A trigger plug pushes onto this contact, and a wire is soldered to its other end. The plug side follows IEC 61210 for 2.8 × 0.8 mm: 7.1 mm of free length and a detent hole 1.7 mm from the tip. The contact passes through a slot of 2.95 × 0.95 mm in a glass-filled plastic wall 2.1 mm thick, whose plug-side face is the datum. The plug bay is 11 mm deep and about 7.6 mm high at its floor. The contact must take the push of plugging and a 44 N pull without moving, and is inserted from the plug side. The soldering end may project up to 7 mm past the datum. The factory needs 40,000 a year, two per module.

Strip of the standard's own thickness makes this a blanking job: 0.8 mm brass C260, which is springy, conducts and takes tin for soldering.

On the plug side, a shoulder 4.4 mm wide and 1.4 mm long seats on the wall and takes the push. Behind the wall, a 0.7 mm lug is staked up from each edge after insertion. The two bear on 2 × 0.625 × 0.8 = 1.0 mm² of plastic, so a 44 N pull gives 44 MPa.

The tip is bevelled at 10° over 0.9 mm on both faces, with rounded corners, to lead the plug on. It ends 8.5 mm from the wall, 2.5 mm inside the bay's mouth. The tail runs 6.5 mm past the datum and has a 1.2 mm eye for the wire.

CAD program (build123d, mm):

```python
"""Control tab. As staked: the wall is gripped between the shoulder and two lugs."""

from math import radians, tan
from build123d import *

BASE_T = 10
DRAFT = 1
SEAL_T = 0.8
FOOT_Z = BASE_T + SEAL_T
SHROUD_Z = 32.5
BAY_X = -57
PIER_X = -54.5
TAB_W = 2.8
TAB_T = 0.8
TAB_L = 7.1
TAB_SHOULDER, TAB_TAIL, TAB_HOLE, TAB_DETENT, TAB_R = (1.4, 4.4), 6.5, 1.2, 1.7, 0.8
TAB_BEVEL, TAB_BEVEL_L = 10, 0.9  # lead-in on both faces of the tip
LUG_H, LUG_TOP, LUG_NICK = 0.7, 0.4, 1.9  # staked up from each edge, behind the wall
TAB_TIP, TAB_LAND = -TAB_SHOULDER[0] - TAB_L, TAB_T - 2 * TAB_BEVEL_L * tan(radians(TAB_BEVEL))
TAB_GRIP = PIER_X - BAY_X - (SHROUD_Z - FOOT_Z) * tan(radians(DRAFT))


def rounded_polygon(*corners):
    """A face from corners (x, y) or (x, y, radius)."""
    with BuildSketch() as face:
        Polygon(*[corner[:2] for corner in corners], align=None)
        for x, y, radius in (corner for corner in corners if len(corner) == 3):
            fillet(face.vertices().sort_by_distance((x, y, 0))[0], radius)
    return face.sketch


def band(start, end, width):
    """A rectangle along x, centred on y = 0."""
    return rounded_polygon((start, -width / 2), (end, -width / 2), (end, width / 2), (start, width / 2))


def tab_blank():
    """The shoulder seats on the plug bay's floor at x = 0; the tail has a solder eye."""
    with BuildPart() as tab:
        with BuildSketch() as outline:
            add(band(TAB_TIP, TAB_TAIL, TAB_W))
            fillet(outline.vertices(), TAB_R)
            RectangleRounded(*TAB_SHOULDER, TAB_R / 2, align=(Align.MAX, Align.CENTER))
            with Locations((TAB_TIP + TAB_DETENT, 0), (TAB_TAIL - TAB_W / 2, 0)):
                Circle(TAB_HOLE / 2, mode=Mode.SUBTRACT)
        extrude(amount=TAB_T / 2, both=True)
        with BuildSketch(Plane.XZ):
            Polygon((TAB_TIP, TAB_LAND / 2), (TAB_TIP + TAB_BEVEL_L, TAB_T / 2), (TAB_TIP, TAB_T / 2), align=None)
            mirror(about=Plane.XZ)
        extrude(amount=TAB_W, both=True, mode=Mode.SUBTRACT)
    return tab.part


edge, root = TAB_W / 2, TAB_GRIP + LUG_TOP + LUG_H / 2
with BuildPart() as tab:
    add(tab_blank())
    with BuildSketch():
        Polygon((root, edge), (root + LUG_H / 2, edge - LUG_H), (TAB_GRIP + LUG_NICK, edge), align=None)
        mirror(about=Plane.XZ)
    extrude(amount=TAB_T / 2, both=True, mode=Mode.SUBTRACT)
    with BuildSketch():
        Polygon((TAB_GRIP, edge), (root, edge), (TAB_GRIP + LUG_TOP, edge + LUG_H), (TAB_GRIP, edge + LUG_H), align=None)
        mirror(about=Plane.XZ)
    extrude(amount=TAB_T / 2, both=True)

result = tab.part
```
